- Pressure body of a 100 mm hand globe valve. Fluid enters one end, rises through a seat and leaves by the other end on the same axis.
- Datum: where the pipe's axis crosses the upright stem's axis.
- Pipe flanges, JIS B2220 20K 100A: 225 mm across, eight 23 mm holes on 185 mm, raised face 160 x 2 mm, port 100 mm; faces 356 mm apart.
- Seat ring: 99.95 mm outside, 90 mm bore, 10 mm high, underside at height 0. It must be sealed in for good.
- Disc: 98 mm across, rises 30 mm, goes in from above.
- Bonnet: 143.8 mm spigot ending at height 156.2, over a gasket 143 mm across and 3.2 mm thick clamped; flange underside at 165. Eight M16 studs on 176 mm, straddling the centre lines, 20 mm tap ends, 41 kN each.
- 3.4 MPa to 120 °C and 2.0 MPa at 425 °C; shell test 5.1 MPa; outdoors.
- 1,500 a year.

Two chambers, a partition and three flanges in one pressure shell call for a cored sand casting, and 1,500 a year pays for the pattern. I use cast steel for 425 °C.

Walls are 13 mm. Hoop stress in the 82 mm radius bulb at test is about 5.1 x 82 / 13 = 32 MPa.

The partition is an S: a level 18 mm deck under the stem, with a 55 degree slope at each end. The deck is bored 90 mm and counterbored 100 mm down to height 0. That leaves a ledge 5 mm wide and 9 mm thick under the seat ring. A 110 mm land at height 7 leaves the ring 3 mm proud for a seal weld.

The neck's flange is 208 x 26 mm, tapped right through, with a 144 x 7 mm recess that locates gasket and spigot. Recess and counterbore are cut in one holding, so the bonnet centres on the seat ring. A raised arrow shows the flow.

CAD program (FreeCAD, mm):

```python
"""Body."""

import math
import FreeCAD as App
import Part
from FreeCAD import Vector

FACE_TO_FACE, PORT_D, WALL = 356, 100, 13
END_D, END_T, END_PCD, END_HOLE_D, END_HOLES = 225, 30, 185, 23, 8  # mates with JIS B2220 20K 100A
RAISED_D, RAISED_H = 160, 2  # raised face of JIS B2220
END_FACE = FACE_TO_FACE / 2
END_BACK = END_FACE - RAISED_H - END_T
PIPE_R = PORT_D / 2 + WALL
BULB_R, BULB_HALF, BULB_BLEND = 95, 106, 25
NECK_D, NECK_TOP, NECK_BLEND = 145, 160, 14
NECK_FLANGE_D, NECK_FLANGE_T = 208, 26
NECK_BACK = NECK_TOP - NECK_FLANGE_T
HUB_STEP, END_FILLET, NECK_FILLET, EDGE = 4, 8, 6, 1
PAD_W, PAD_H, PAD_Z, PAD_CORNER, RELIEF = 52, 42, 96, 4, 2
ARROW_L, ARROW_W, ARROW_HEAD_L, ARROW_HEAD_W = 54, 4, 14, 10
DECK_T, DECK_HALF, PARTITION_SLOPE, PARTITION_BEND, PARTITION_FILLET = 18, 57, 55, 8, 4
LAND_D, LAND_Z, SEAT_FIT_D, LEDGE_Z = 110, 7, 100, 0  # land for the seal weld, and the counterbore that the seat ring stands in
RECESS_D = 144
RECESS_DEPTH = 7
STUD_D = 16
STUD_PCD = 176
STUDS = 8
STUD_SINK_D = 17
STUD_SINK = 3
SEAT_D = 90


def outline(points):
    """A face on the XZ plane from its corners, (x, z)."""
    corners = [Vector(x, 0, z) for x, z in points]
    return Part.Face(Part.makePolygon(corners + corners[:1]))


def turned(points):
    """A solid about z from its half section, (radius, height)."""
    return outline(points).revolve(Vector(0, 0, 0), Vector(0, 0, 1), 360)


def bolt_circle(pcd, count, d, depth):
    """Holes that straddle the centre lines."""
    hole = Part.makeCylinder(d / 2, depth, Vector(pcd / 2, 0, 0))
    return Part.makeCompound([
        hole.rotated(Vector(0, 0, 0), Vector(0, 0, 1), (i + 0.5) * 360 / count)
        for i in range(count)
    ])


def between(part, a, b):
    """The edges of part along which a and b meet."""
    def on(other, edge):
        first, last = edge.ParameterRange
        point = Part.Vertex(edge.valueAt(first + 0.37 * (last - first)))
        return any(point.distToShape(skin)[0] < 1e-3 for skin in other.Shells)

    return [edge for edge in part.Edges if on(a, edge) and on(b, edge)]


def along_y(part):
    """The edges of part that run parallel to y."""
    return [e for e in part.Edges if abs(e.tangentAt(e.FirstParameter).y) > 0.999]


def barrel(wall, length, proud=0):
    """Pipe and bulb about x, so much inside the body's skin."""
    r, half = PIPE_R - wall + proud, BULB_HALF - (wall - proud) / 3
    rise = BULB_R - PIPE_R
    arc_r = (half ** 2 + rise ** 2) / (2 * rise)
    top = Vector(0, r + rise, 0)
    centre = Vector(0, r + rise - arc_r, 0)

    # blend between bulb and pipe, tangent to both
    blend_y = r + BULB_BLEND
    blend_x = math.sqrt((arc_r + BULB_BLEND) ** 2 - (blend_y - centre.y) ** 2)
    blend = Vector(blend_x, blend_y, 0)
    foot = Vector(blend_x, r, 0)
    touch = centre + (blend - centre) * (arc_r / (arc_r + BULB_BLEND))
    inward = (foot + touch) * 0.5 - blend
    mid = blend + inward * (BULB_BLEND / inward.Length)

    def flip(p):
        return Vector(-p.x, p.y, 0)

    section = [
        Part.LineSegment(Vector(-length, 0, 0), Vector(-length, r, 0)),
        Part.LineSegment(Vector(-length, r, 0), flip(foot)),
        Part.Arc(flip(foot), flip(mid), flip(touch)),
        Part.Arc(flip(touch), top, touch),
        Part.Arc(touch, mid, foot),
        Part.LineSegment(foot, Vector(length, r, 0)),
        Part.LineSegment(Vector(length, r, 0), Vector(length, 0, 0)),
        Part.LineSegment(Vector(length, 0, 0), Vector(-length, 0, 0)),
    ]
    face = Part.Face(Part.Wire([curve.toShape() for curve in section]))
    return face.revolve(Vector(0, 0, 0), Vector(1, 0, 0), 360)


def flange_hub(r, blend):
    """The fillet and step behind a flange whose back lies on z = 0."""
    mid = blend * (1 - math.sqrt(0.5))
    points = [
        Vector(r, 0, -HUB_STEP - blend),
        Vector(0, 0, -HUB_STEP - blend),
        Vector(0, 0, 0),
        Vector(r + blend, 0, 0),
        Vector(r + blend, 0, -HUB_STEP),
    ]
    fillet = Part.Arc(points[-1], Vector(r + mid, 0, -HUB_STEP - mid), points[0]).toShape()
    face = Part.Face(Part.Wire(Part.makePolygon(points).Edges + [fillet]))
    return face.revolve(Vector(0, 0, 0), Vector(0, 0, 1), 360)


def placed(part, plane):
    """The part moved from the origin onto a plane."""
    moved = part.copy()
    moved.Placement = plane
    return moved


END_PLANES = [
    App.Placement(Vector(side * END_BACK, 0, 0), App.Rotation(Vector(0, 0, 1), Vector(side, 0, 0)))
    for side in (-1, 1)
]
NECK_PLANE = App.Placement(Vector(0, 0, NECK_BACK), App.Rotation())


def body_shell():
    """The body's outside between its three flanges."""
    bulb = barrel(0, END_BACK)
    neck = Part.makeCylinder(NECK_D / 2, NECK_BACK)
    # blank pad on the neck
    pad = Part.makeBox(PAD_W, BULB_R, PAD_H, Vector(-PAD_W / 2, -BULB_R, PAD_Z - PAD_H / 2))
    pad = pad.makeFillet(PAD_CORNER, along_y(pad))
    pad = pad.common(Part.makeCylinder(NECK_D / 2 + RELIEF, NECK_BACK))
    # flow arrow
    tail, neck_x, tip = -ARROW_L / 2, ARROW_L / 2 - ARROW_HEAD_L, ARROW_L / 2
    arrow = outline([
        (tail, -ARROW_W / 2),
        (neck_x, -ARROW_W / 2),
        (neck_x, -ARROW_HEAD_W / 2),
        (tip, 0),
        (neck_x, ARROW_HEAD_W / 2),
        (neck_x, ARROW_W / 2),
        (tail, ARROW_W / 2),
    ]).extrude(Vector(0, -2 * BULB_R, 0))
    arrow = arrow.common(barrel(0, END_BACK, RELIEF))

    shell = bulb.fuse(neck)
    shell = shell.makeFillet(NECK_BLEND, between(shell, bulb, neck))
    for plane in END_PLANES:
        shell = shell.fuse(placed(flange_hub(PIPE_R, END_FILLET), plane))
    shell = shell.fuse(placed(flange_hub(NECK_D / 2, NECK_FILLET), NECK_PLANE))
    return shell.fuse(pad).fuse(arrow)


def body_rooms():
    """Inlet and outlet chambers on either side of the S-shaped partition"""
    bulb = barrel(WALL, END_FACE)
    neck = Part.makeCylinder(NECK_D / 2 - WALL, NECK_TOP)
    slope = math.radians(PARTITION_SLOPE)
    run, lap = BULB_R / math.tan(slope), (WALL - DECK_T * math.cos(slope)) / math.sin(slope)
    upper = [(-DECK_HALF - run, DECK_T / 2 + BULB_R), (-DECK_HALF, DECK_T / 2), (DECK_HALF + lap, DECK_T / 2), (DECK_HALF + lap + run, DECK_T / 2 - BULB_R)]
    partition = outline(upper + [(-x, -z) for x, z in upper])
    partition = partition.translated(Vector(0, BULB_R, 0)).extrude(Vector(0, -2 * BULB_R, 0))
    for x, radius in ((DECK_HALF, PARTITION_BEND), (DECK_HALF + lap, PARTITION_BEND + WALL)):
        bends = [e for e in along_y(partition) if abs(abs(e.CenterOfMass.x) - x) < 0.01]
        partition = partition.makeFillet(radius, bends)
    whole = bulb.fuse(neck)
    whole = whole.makeFillet(NECK_BLEND, between(whole, bulb, neck))
    rooms = whole.cut(partition)
    return rooms.makeFillet(PARTITION_FILLET, between(rooms, whole, partition))


front, rim, neck_rim = END_T + RAISED_H, END_D / 2, NECK_FLANGE_D / 2
end_flange = turned([(0, 0), (rim, 0), (rim, END_T - EDGE), (rim - EDGE, END_T), (RAISED_D / 2, END_T), (RAISED_D / 2, front), (0, front)])
neck_flange = turned([(0, 0), (neck_rim, 0), (neck_rim, NECK_FLANGE_T - EDGE), (neck_rim - EDGE, NECK_FLANGE_T), (0, NECK_FLANGE_T)])

body = body_shell()
for plane in END_PLANES:
    body = body.fuse(placed(end_flange, plane))
    body = body.cut(placed(bolt_circle(END_PCD, END_HOLES, END_HOLE_D, front), plane))
body = body.fuse(placed(neck_flange, NECK_PLANE))
body = body.cut(placed(bolt_circle(STUD_PCD, STUDS, STUD_D, NECK_FLANGE_T), NECK_PLANE))
body = body.cut(body_rooms())
body = body.cut(Part.makeCylinder(RECESS_D / 2, RECESS_DEPTH, Vector(0, 0, NECK_TOP - RECESS_DEPTH)))
body = body.cut(bolt_circle(STUD_PCD, STUDS, STUD_SINK_D, STUD_SINK).translated(Vector(0, 0, NECK_TOP - STUD_SINK)))
for d, z in ((LAND_D, LAND_Z), (SEAT_FIT_D, LEDGE_Z), (SEAT_D, -DECK_T)):
    body = body.cut(Part.makeCylinder(d / 2, DECK_T - z, Vector(0, 0, z)))

result = body.removeSplitter()
Part.show(result)
```
